- Rim of a heated tank that hangs through a worktop. A hinged lid seals on it.
- Datum: tank centre, at the worktop's top face. The tank's walls are 316 stainless; inside it is 176 mm wide and 180 long. Baskets lift out through the rim.
- Worktop opening: 198 wide, from 165 in front to 167 behind.
- Lid: 228 wide, from 170 in front to 143 behind, 3 above the rim. Its gasket has a 1 mm lip on a 190 x 194 line, squeezed 1.3.
- Latch, 138 in front: an 8 x 35 catch pin passes down and turns under a keeper 10 thick, which lies beneath the rim on M5 screws at ±27. It pulls up with 1,950 N.
- Hinges: M6 screws 163 behind, at ±47 and ±83. The lid swings about hinge pins 145 behind and 27.3 up. Each hinge pulls up with 920 N.
- Formalin, alcohols, xylene and wax, 65 °C.
- 400 a year.

The rim joins tank, worktop, hinges and latch, so it is one flat plate, laser-cut from 10 mm 316 and ground to 9.3 mm. It welds to the tank and stands the same liquids.

Its opening is 176 x 180 mm, flush with the tank walls, so no ledge catches a basket. Hands reach in past the plate's laser-cut edges, which would be sharp if left square, so the upper edges of the opening and the outline have a 0.3 mm chamfer. Outside it is 228 x 345 mm. That follows the lid's width and rests 15 mm on the worktop at each side. Six countersunk M4 screws sit in those strips, flush under the 3 mm gap.

The latch hole is 43 mm wide. The catch pin sweeps √(35² + 8²) = 36 mm, so a 41 mm hole would leave about 2.5 mm all round if the pin rose straight. But it swings out with the lid. Its lower front edge runs √(300.5² + 45.3²) = 303.9 mm from the hinge pins' axis, so at the plate's top, 18 mm below that axis, it is √(303.9² - 18²) = 303.4 mm in front of it. A 41 mm hole would end at 303.5 mm, and that 0.1 mm is too little for a laser-cut hole and screwed-on hinges. The 43 mm hole ends at 304.5 mm, which leaves 1.1 mm. The keeper's designer is asked to lengthen its 15 x 41 slot to 15 x 43 to match. At the keeper's top, 3.9 mm off the slot's centre line, the pin's end reaches 302.2 mm in front of the axis and the 41 mm slot's round end stops at 302.4 mm. The longer slot leaves 1.2 mm there instead of 0.2 mm. The keeper lies underneath, so the latch presses it against the plate and its M5 screws don't carry the pull.

The thickness gives the M6 hinge screws up to 9.3 mm of thread, about 1.5 diameters. The sealing face is ground, because a dip would take its depth from a squeeze of only 1.3 mm.

CAD program (CadQuery, mm):

```python
"""Retort flange."""

import cadquery as cq

LID_W = 228
LID_FRONT = -170
LID_R = 18
FLANGE_T, FLANGE_REAR = 9.3, 175
EDGE_BREAK = 0.3  # on the cut edges that a hand meets
TANK_W = 176
TANK_L = 180
PIVOT_Y = 145
PIVOT_X = 65
PIVOT_HOLES = 18
SPINDLE_Y = -138
KEEPER_SLOT = (15, 43)  # the latch hole is as wide as the slot is long; the catch pin swings forward in both
KEEPER_HOLES = 27
SIDES = (-1, 1)


def row(pitch, count):
    return [(k - (count - 1) / 2) * pitch for k in range(count)]


FLANGE_SCREWS = [(s * (LID_W / 2 - 7.5), y) for s in SIDES for y in row(140, 3)]
PAD_SCREWS = [(p * PIVOT_X + s * PIVOT_HOLES, PIVOT_Y + PIVOT_HOLES) for p in SIDES for s in SIDES]
SPINDLE = (0, SPINDLE_Y)
KEEPER_SCREWS = [(s * KEEPER_HOLES, SPINDLE_Y) for s in SIDES]


def top(body):
    return body.faces(">Z").workplane(origin=(0, 0, FLANGE_T))


def holes(body, d, places):
    return top(body).pushPoints(places).hole(d)


def sunk(body, d, places):
    """Holes for ISO 10642 screws."""
    return top(body).pushPoints(places).cskHole(1.1 * d, 2 * 1.12 * d, 90)


def plate(w, d, t, r=2):
    return cq.Workplane("XY").rect(w, d).extrude(t).edges("|Z").fillet(r)


flange = (
    plate(LID_W, FLANGE_REAR - LID_FRONT, FLANGE_T, LID_R)
    .translate((0, (LID_FRONT + FLANGE_REAR) / 2, 0))
    .cut(plate(TANK_W, TANK_L, FLANGE_T, 2))
    .faces(">Z").edges().chamfer(EDGE_BREAK)  # upper edges of opening and outline
)
flange = holes(flange, KEEPER_SLOT[1], [SPINDLE])
flange = sunk(flange, 4, FLANGE_SCREWS)
flange = holes(flange, 6, PAD_SCREWS)
flange = holes(flange, 5, KEEPER_SCREWS)

result = flange
```
